- This member links the two uprights of a squat rack's side frame, so that they share a blow on the safety rest.
- The uprights are 50 mm square steel tubes, and their facing walls are 245 mm apart. It is welded to both, with its centre 388 mm above the runner they stand on.
- A barbell at the end of the rest puts up to 320 Nm into the front upright. If this member alone steadied it at that height, it would carry about 820 N along its length, either way.
- The frame is powder coated and oven cured after welding.
- Indoor use; 20,000 a year.

The load is small: 820 N on 377 mm² of tube is 2.2 MPa. So the section follows the welding rather than the stress. A 50 x 50 x 2 mm S235 tube is as wide as the uprights, which lines up the sides in the jig and gives a weld all round a full-width joint.

It is sawn square to 245 mm. Both ends are closed by the uprights' walls, so air trapped inside would blow through the last of the weld and expand again in the oven. A single 4 mm vent at mid-length lets it out. I put it in the underside, where it is out of sight.

CAD program (CadQuery, mm):

```python
"""Tie."""

import cadquery as cq

TUBE = 50
TUBE_R = 3
WALL = 2
VENT_D = 4  # lets the air out of closed tubes in welding and in the oven
TALL_Y = 615
SHORT_Y = 320
TIE_L = TALL_Y - SHORT_Y - TUBE


def square_tube(size, wall, length):
    bore = size - 2 * wall
    inner = cq.Workplane("XY").box(bore, length, bore).edges("|Y").fillet(TUBE_R - wall)
    return cq.Workplane("XY").box(size, length, size).edges("|Y").fillet(TUBE_R).cut(inner)


size = TUBE
wall = WALL
length = TIE_L

vent = cq.Workplane("XY").circle(VENT_D / 2).extrude(-size)
tube = square_tube(size, wall, length).cut(vent)

result = tube
```
